The engine of a brush mower sits between two upright steel side plates, 392 mm apart inside. The bay is open below, and stubble, stones and cuttings get in. Close it, and tie the plates' lower edges together.

Positions are from the frame's pivot axis, forward and up. The side plates end 345 mm behind and reach 55 mm down; between 345 and 120 behind, an ear on each reaches 132 mm down. At the front, 435 mm ahead, the cutter's hood crosses with a flat upright face. The engine's bed stands on the floor along two lines, 100 ahead and 200 behind; the side plates carry its weight. A 5 mm upright bracket must pass down through the floor, 105 to 110 mm right of the middle, from 300 to 200 behind.

Rain, oil and washing water must run out, with the frame level or nose-up by 15 degrees. The machine is overweight, so keep this light. 200 a year.

Since the side plates carry the engine, the floor only keeps brush out and holds the plates' edges together. I take 1.5 mm S235: 775 × 392 mm of it weighs 3.6 kg, and 3 mm would double that.

The sheet fills the full width and runs from the hood's face to 340 mm behind the pivot, 5 mm inside the plates' ends, which leaves an edge for the weld. At the rear it is folded up by 45 mm, to close the bay's lower rear and stiffen the free edge.

A slot 5.6 mm wide and 100 mm long lets the bracket through. Six 16 mm drains lie in three pairs, 150 mm from the middle. The rear pair is 25 mm from the fold, where water gathers when the nose is up. The middle pair is 175 mm behind the pivot, close to the bed's rear foot, where water under the bed gathers with the nose up. Midway under the bed, 50 mm behind the pivot, the holes' edge would be 140 mm from that foot, and water would stand 140 × tan 15° = 38 mm deep there, about 1 L, before any ran out. At 175 mm the edge is 17 mm from the foot, and only 17 × tan 15° = 5 mm stays, about 15 mL.

Laser cutting gives slot and drains in one pass; one fold follows. It is welded in and powder-coated with the frame.

CAD program (FreeCAD, mm):

```python
"""Belly pan."""

import math

import FreeCAD as App
import Part
from FreeCAD import Vector

CRADLE_Y = 200
CRADLE_T = 4
CRADLE_REAR = -345
BELLY_Z = -55
BELLY_T = 1.5
CRADLE_IN = CRADLE_Y - CRADLE_T
BED_W = 300
CRANK = (-50, 175)
ROTOR = (660, -60)
BRACKET_Y = -105
BRACKET_T = 5
LIFT_EYE = (-250, -58)
HOOD_R = 228
HOOD_START = 21
HOOD_STEP = 30
HOOD_FOLDS = 6


def folded(t, r, rear, front, bottom, top, y):
    """The section at y of a sheet folded up at the rear; r is the inside radius."""
    x, z = rear + t + r, bottom + t + r  # centre of the fold

    def at(px, pz):
        return Vector(px, y, pz)

    def bend(radius):
        d = radius * math.sqrt(0.5)
        return Part.Arc(at(x - radius, z), at(x - d, z - d), at(x, z - radius)).toShape()

    return Part.Face(Part.Wire([
        Part.makeLine(at(rear, top), at(rear, z)),
        bend(r + t),
        Part.makeLine(at(x, bottom), at(front, bottom)),
        Part.makeLine(at(front, bottom), at(front, bottom + t)),
        Part.makeLine(at(front, bottom + t), at(x, bottom + t)),
        bend(r),
        Part.makeLine(at(rear + t, z), at(rear + t, top)),
        Part.makeLine(at(rear + t, top), at(rear, top)),
    ]))


SKIRT_X = HOOD_R * math.cos(math.radians(HOOD_START + HOOD_STEP * (HOOD_FOLDS - 1)))

rear = CRADLE_REAR + 5
section = folded(BELLY_T, BELLY_T, rear, ROTOR[0] + SKIRT_X, BELLY_Z, BELLY_Z + 45, -CRADLE_IN)
pan = section.extrude(Vector(0, 2 * CRADLE_IN, 0))

slot = Part.makeBox(100, BRACKET_T + 0.6, BELLY_T,
                    Vector(LIFT_EYE[0] - 50, BRACKET_Y - BRACKET_T - 0.3, BELLY_Z))
drains = [Part.makeCylinder(16 / 2, BELLY_T, Vector(x, y, BELLY_Z))
          for x in (rear + 25, CRANK[0] - BED_W / 2 + 25, 130) for y in (-150, 150)]  # drains, close to the fold and the bed's feet

result = pan.cut([slot] + drains)
Part.show(result)
```
